- Shuts the filler of a drone's spray tank. A wet, gloved hand must open and close it, quickly and without tools.
- Datum: the neck's top rim, upright axis.
- Neck: HDPE, male M60 x 4 thread over its top 18 mm, bore 52 mm. A strainer's rim, 1 mm thick and 57 mm across, lies on it.
- Gasket: flat EPDM ring, 60.7 mm outside and 2 mm thick. It must stay in the cap when this is off.
- The body's skin rises to about 15 mm below the rim beside the neck.
- The pump draws 2 L/min, and the tank must not be sucked in.
- About 2 N m closes it. Spray chemicals, rain and sun.
- Yearly need: 100.

Quick opening means few turns. Only two turns of thread, 8 mm, are cut in the cap, and it comes free after 11.4 / 4 = 2.85 turns. Above the thread a 60.6 mm relief holds the gasket, which is a little larger and springs in. Below it, a 2 mm lead-in helps the cap to start straight.

The outside is 80 mm, so 2 N m takes 50 N at the rim. Twenty-four flutes, 1.5 mm deep, give a wet glove its hold. The cap is 19 mm high and ends 13.4 mm below the neck's rim, clear of the skin.

The roof must let air in. One open 1.5 mm hole would pass 2 L/min at about 19 m/s, which costs some 0.006 bar, too little to pull the tank in. But it would splash if the drone is tipped over. Under 0.2 m of liquid it would let out some 2 mL/s at first, which can reach whoever rights the drone. So the roof has four 1.5 mm holes on an 8 mm circle, and an EPDM umbrella valve, 15 mm across, covers them from inside, with its stem in a 3 mm hole in the middle. It lets air in and shuts against liquid. It is bought to suit that hole and the 3 mm roof, whose inside is turned smooth as its seat. It must pass 2 L/min at 0.005 bar; the four holes add 0.0004 bar, so the tank feels no more suction than with one open hole. Air that the sun warms in the shut tank can't leave through the valve, and presses on the walls until the cap is eased. It then escapes past the gasket while the thread still holds.

It is turned from PP, which bears the chemicals, and the flutes are milled. The PP is a grade stabilised against UV, as plain PP turns brittle in the sun. A mould would not pay at this number.

CAD program (build123d, mm):

```python
"""Filler cap, upright. The neck's top rim lies at z = 155.4."""

import math
from build123d import *

FILLER_D = 60
CAP_D, CAP_LOW, CAP_TOP, CAP_DECK, CAP_RIBS, CAP_FLUTE, CAP_BAND = 80, 142, 161, 3, 24, 6.35, 4
CAP_VENT, CAP_VENT_PCD, CAP_STEM = 1.5, 8, 3  # four holes round the stem of the umbrella valve, which covers them from inside


def Round(d, low, high, mode=Mode.ADD):
    """A cylinder of diameter d along z, from low to high."""
    return BasePartObject(Solid.make_cylinder(d / 2, high - low, Plane.XY.offset(low)), mode=mode)


def around(d, count, start=0):
    return [(d / 2 * math.cos(a), d / 2 * math.sin(a)) for a in (math.radians(start + 360 * k / count) for k in range(count))]


CAP_ROOF, CAP_RELIEF, CAP_LEAD = CAP_TOP - CAP_DECK, 6, 2  # two turns of thread lie between lead-in and relief
CAP_FLUTES = around(CAP_D + CAP_FLUTE - 3, CAP_RIBS)

with BuildPart() as cap:
    Round(CAP_D, CAP_LOW, CAP_TOP)
    chamfer(cap.edges().sort_by(Axis.Z)[-1], 1)
    Round(FILLER_D, CAP_LOW, CAP_ROOF, Mode.SUBTRACT)
    Round(FILLER_D + 0.6, CAP_ROOF - CAP_RELIEF, CAP_ROOF, Mode.SUBTRACT)
    Round(FILLER_D + 0.6, CAP_LOW, CAP_LOW + CAP_LEAD, Mode.SUBTRACT)
    Round(CAP_STEM, CAP_ROOF, CAP_TOP, Mode.SUBTRACT)
    with Locations(*around(CAP_VENT_PCD, 4)):
        Round(CAP_VENT, CAP_ROOF, CAP_TOP, Mode.SUBTRACT)
    with Locations(*CAP_FLUTES):
        Round(CAP_FLUTE, CAP_LOW + CAP_BAND, CAP_TOP, Mode.SUBTRACT)

result = cap.part
```
